- Gear segment that multiplies a small pull into a gauge pointer's sweep.
- Drives a pinion of 8 teeth, module 0.3, 20 degrees, profile shift +0.5. Centre distance 9.3 mm. The pointer must sweep 260 degrees for 2 mm of pull.
- Sits on an arbor of 2.03 mm, pressed up against a collar. There is 1.2 mm of room below the collar's face.
- Pulled by a 0.6 mm wire leg on a crank 3 mm long, which stands 202 degrees round from the middle of the teeth.
- Pressure tubes vary, so each gauge's span must be adjustable by about 10% either way after assembly.
- Load: 0.02 N at the crank.
- 100,000 a year.

Two millimetres on a 3 mm crank is about 38.5 degrees, and 260 / 38.5 gives a ratio of 6.75. With 8 teeth on the pinion, that means 54 on a full wheel. Only a 60 degree arc of it is needed, which leaves over 10 degrees spare at each end of the swing. The teeth are shifted −0.5 to match the pinion and keep the 9.3 mm centres, and are cut 0.03 mm thin for backlash.

The adjustment is in the shape. The crank's eye sits at the end of a U-shaped loop, 0.9 mm wide. Bending the loop open or shut by 0.35 mm changes the 3 mm crank, and so the span, by 12%.

That needs a metal that bends and stays, so I blank it from 0.8 mm C260 brass. The 2 mm arbor hole and the 0.65 mm eye are drilled and reamed in one jig, and the teeth are hobbed from the arbor hole, so they run true to it.

CAD program (CadQuery, mm):

```python
"""Sector. The crank is the end of a loop. Opening or closing it by 0.35 trims each gauge's span by 12 %."""

from math import acos, cos, degrees, pi, radians, sin, tan
import cadquery as cq

MODULE = 0.3
SECTOR_TEETH = 54
SHIFT = 0.5
BACKLASH = 0.03
SECTOR_T = 0.8
SECTOR_ARC = 60
ARBOR_D = 2
CRANK, CRANK_ANGLE, LOOP_L, LOOP_W = 3, 202, 2.4, 0.9
LINK_HOLE = 0.65
SECTOR_R = MODULE * (SECTOR_TEETH / 2 + 1 - SHIFT)


def polar(r, angle):
    return r * cos(radians(angle)), r * sin(radians(angle))


def gear(teeth, shift, top):
    """Involute teeth, 20 degrees, with a tooth on +x."""
    pitch = MODULE * teeth / 2
    base, root = pitch * cos(radians(20)), pitch + MODULE * (shift - 1.25)
    involute = lambda r: tan(acos(min(base / r, 1))) - acos(min(base / r, 1))
    thick = MODULE * (pi / 2 + 2 * shift * tan(radians(20))) - BACKLASH
    half = lambda r: degrees(thick / 2 / pitch + involute(pitch) - involute(r))
    radii = [root + (top - root) * k / 4 for k in range(5)]
    outline = cq.Workplane("XY").moveTo(*polar(root, -half(root)))
    for k in range(teeth):
        at, step = 360 * k / teeth, 360 / teeth
        up, down = [polar(r, at - half(r)) for r in radii], [polar(r, at + half(r)) for r in reversed(radii)]
        outline = (
            outline.spline(up[1:], includeCurrent=True)
            .lineTo(*down[0])
            .spline(down[1:], includeCurrent=True)
            .lineTo(*polar(root, at + step - half(root)))
        )
    return outline.close().extrude(SECTOR_T)


def sector_blank():
    """The outline that is stamped, before the teeth are cut."""
    middle, r = (CRANK + 1) / 2, (CRANK - 1) / 2
    outer, inner = r + LOOP_W / 2, r - LOOP_W / 2
    loop = (
        cq.Workplane("XY")
        .moveTo(middle - outer, 0)
        .lineTo(middle - outer, -LOOP_L)
        .threePointArc((middle, -LOOP_L - outer), (middle + outer, -LOOP_L))
        .lineTo(middle + outer, 0)
        .lineTo(middle + inner, 0)
        .lineTo(middle + inner, -LOOP_L)
        .threePointArc((middle, -LOOP_L - inner), (middle - inner, -LOOP_L))
        .lineTo(middle - inner, 0)
        .close()
        .extrude(SECTOR_T)
        .rotate((0, 0, 0), (0, 0, 1), CRANK_ANGLE)
    )
    hub = cq.Workplane("XY").circle(ARBOR_D / 2 + 0.55).extrude(SECTOR_T)
    crank_end = cq.Workplane("XY").center(*polar(CRANK, CRANK_ANGLE)).circle(0.75).extrude(SECTOR_T)
    return (
        cq.Workplane("XY")
        .moveTo(0, 0)
        .lineTo(*polar(SECTOR_R, -SECTOR_ARC / 2))
        .threePointArc((SECTOR_R, 0), polar(SECTOR_R, SECTOR_ARC / 2))
        .close()
        .extrude(SECTOR_T)
        .edges("|Z").edges(">X")
        .fillet(0.3)
        .union(hub)
        .union(loop)
        .union(crank_end)
    )


arbor_hole = cq.Workplane("XY").circle(ARBOR_D / 2).extrude(SECTOR_T)
link_hole = cq.Workplane("XY").center(*polar(CRANK, CRANK_ANGLE)).circle(LINK_HOLE / 2).extrude(SECTOR_T)

result = (
    sector_blank()
    .intersect(gear(SECTOR_TEETH, -SHIFT, SECTOR_R))
    .cut(arbor_hole)
    .cut(link_hole)
)
```
